Please design the body of our pump's motor. It holds the stator, joins both end covers and sheds about 25 W. Lengths run from its front end.

The front cover's spigot is 79.36 mm across and 3.5 long, the rear one's 79.96, at 92.5 mm. The steel stator, 80.1 across and 50 long, starts at 21.5 mm and must grip up to 80 °C, against 0.45 N m. Four M6 screw heads, 10 mm wide, stand outside the front end on a 104 mm circle.

A switch box with a flat back, 47 mm from the axis, sits midway between two of them. It takes M4 screws at 28 and 58 mm. Its spout for the leads, 7.7 mm along the axis and 14.7 across, enters at 17. An M4 earth screw with an 8 mm toothed washer goes at 38.5, on bare metal. Indoors; 4,000 a year.

Everything outside runs straight from end to end, so I extrude it in 6063-T6 and saw it to 92.5 mm.

The bore is 79.4 mm in front and 80 from 21.5 mm on, and the small step between them stops the stator. The shell is heated and shrunk on with 0.1 mm of interference. At 80 °C it outgrows the steel by 11.5e-6 x 80 x 60 = 0.055 mm, so 0.045 remains. The 3.5 mm wall carries about 0.1 / 80 x 69,000 = 86 MPa, which this alloy bears.

Thirty ribs, 1.2 mm high, add over a fifth to the cooling girth. They leave the diagonals bare, where the screw heads stand 3.5 mm off. One more rib on each side of the box's pad would leave a groove only 0.3 mm wide at its root, too narrow for the extrusion die, so the nearest ribs stand 4.7 mm from the pad.

The box's pad is 18 mm wide and thick enough for 7 mm of M4 thread. A slot of 8 x 15 takes the spout in front of the stator. A 10 mm spot face stays unpainted for the earth.

The part in CadQuery (millimetres):

```python
"""Motor shell."""

from math import cos, radians, sin
import cadquery as cq


def polar(r, angle):
    return r * cos(radians(angle)), r * sin(radians(angle))


SEAT = 32.5
FLANGE_T = 6
SHELL_L = 92.5
SHELL_D = 87
SHELL_AT = SEAT + FLANGE_T
RIB_H, RIB_W = 1.2, 1.8
RIBS = [22.5 + 45 * group + 6 * (rib - 1.5) for group in range(8) for rib in range(4)][1:-1]  # the first and last would crowd the pad
STATOR_D = 80
CORE_AT = 60
SHELL_BORE, SHELL_LEAD = 79.4, 0.5  # in front of the stator's stop; lead-in behind it
PAD = 47
PAD_W = 18
EARTH_SPOT = 10
EARTH_SINK = 0.2
BOX_AT = 81
BOX_BOLTS, EARTH_X = (-14.5, 15.5), -4
LEAD_X, LEAD_HOLE, LEAD_SPAN = -25.5, 8, 7  # slot for the motor leads: place, width, and from centre to centre

*PAD_HOLES, PAD_SLOT = [BOX_AT + x - SHELL_AT for x in (*BOX_BOLTS, EARTH_X, LEAD_X)]
STATOR_STOP = CORE_AT - SHELL_AT
STATOR_SEAT = [(STATOR_D / 2 + SHELL_LEAD, SHELL_L), (STATOR_D / 2, SHELL_L - 2 * SHELL_LEAD), (STATOR_D / 2, STATOR_STOP), (SHELL_BORE / 2, STATOR_STOP - 0.3)]

ribs = (
    cq.Workplane("XY")
    .pushPoints([cq.Location((*polar(SHELL_D / 2, angle), 0), (0, 0, 1), angle) for angle in RIBS])
    .rect(2 * RIB_H, RIB_W)
    .extrude(SHELL_L)
    .edges("|Z")
    .fillet(0.5)
)
pad = cq.Workplane("XY").box(PAD, PAD_W, SHELL_L, centered=(False, True, False))
bore = (
    cq.Workplane("XZ")
    .polyline([(0, SHELL_L), *STATOR_SEAT, (SHELL_BORE / 2, 0), (0, 0)])
    .close()
    .revolve(360, (0, 0, 0), (0, 1, 0))
)

shell = cq.Workplane("XY").circle(SHELL_D / 2).extrude(SHELL_L).union(ribs).union(pad).cut(bore)

result = (
    shell.copyWorkplane(cq.Workplane("YZ", origin=(PAD, 0, 0)))
    .pushPoints([(0, BOX_AT + EARTH_X - SHELL_AT)])
    .circle(EARTH_SPOT / 2)
    .cutBlind(-EARTH_SINK)
    .pushPoints([(0, z) for z in PAD_HOLES])
    .circle(4 / 2)
    .cutBlind(-10)
    .pushPoints([(0, PAD_SLOT)])  # for the motor leads
    .slot2D(LEAD_SPAN + LEAD_HOLE, LEAD_HOLE)
    .cutBlind(-10)
)
```
